A robot's drive wheel hangs on a plastic arm that swings through 23°. This part is the arm's pivot. It is fixed in the arm and turns in the body. Datum: the arm's inner face, z along the pivot, outward.

- The arm grips it in a 4.98 mm bore from z = −35 to −29.
- The arm's cover has a 5.15 mm bore that ends in a flat face at z = 17.7. This face must set how far the pivot goes in.
- The body carries it in plastic seats for a 5 mm shaft, from z = −37.6 to −35.6 and from 19 to 21.
- It may stand out at most 1 mm past each seat.
- Load: 30 N across the pivot, taken at mid-span.
- Dust and some damp; no oiling.
- One million a year.

A 5 mm shaft with one collar and a short knurl answers all of this. The seats' middles are 56.6 mm apart, so 30 N at mid-span gives 30 × 56.6 / 4 = 425 N·mm. Over a section modulus of 12.3 mm³ that is 35 MPa, low for any steel.

At a million a year I head it from C10C wire and roll the knurl on. Turning it would start from 7 mm bar and cut away about half the metal along the shank. Nickel plating keeps off rust.

The collar is 7 mm across and 1 mm thick, from z = 17.7 to 18.7. It stops on the cover's face when the pin is pressed in, and leaves 0.3 mm to the outer seat, so the arm swings freely with little side play.

The pin is 60 mm long and stands 0.7 mm past each seat. Its 0.5 mm end chamfers therefore lie outside, and the full diameter bears over the whole seat. The chamfer also leads it into the arm's bore, where the plain shank has 0.02 mm of press.

That press doesn't surely fix it: a moulded bore varies by about ±0.03 mm, so some pins would be loose and turn in the arm, and the plastic's creep eases the rest. So the shank has a straight knurl, 5.08 mm over its crests, from z = −34.5 to −29.6. This bites into the arm with 0.1 mm of press, or 0.07 mm in the widest bore, still passes the cover's 5.15 mm bore, and stays clear of the inner seat. Its crests sink into the plastic, so they keep the pin from turning even when creep has eased the press.

The model, in OpenSCAD:

```openscad
// Pivot pin.

$fn = 96;

PIVOT_D = 5;
PIVOT_ENDS = [-38.3, 21.7];
PIVOT_CHAMFER = PIVOT_D / 10;
PIVOT_COLLAR_D = 7;
PIVOT_COLLAR = [17.7, 18.7];
PIVOT_KNURL_D = 5.08;  // over the crests
PIVOT_KNURL = [-34.5, -29.6];  // within the arm's bore
CREST_D = 0.4;
CRESTS = 24;

module peg(d, z) {
    translate([0, 0, z[0]])
        cylinder(d = d, h = z[1] - z[0]);
}

module shank(d, z, chamfer) {
    r = d / 2;
    rotate_extrude()
        polygon([
            [0, z[0]],
            [r - chamfer, z[0]],
            [r, z[0] + chamfer],
            [r, z[1] - chamfer],
            [r - chamfer, z[1]],
            [0, z[1]]
        ]);
}

union() {
    shank(PIVOT_D, PIVOT_ENDS, PIVOT_CHAMFER);
    peg(PIVOT_COLLAR_D, PIVOT_COLLAR);
    // The knurl's crests are thin rods, sunk into the shank
    for (k = [0 : CRESTS - 1])
        rotate([0, 0, k * 360 / CRESTS])
            translate([(PIVOT_KNURL_D - CREST_D) / 2, 0, 0])
                peg(CREST_D, PIVOT_KNURL);
}
```
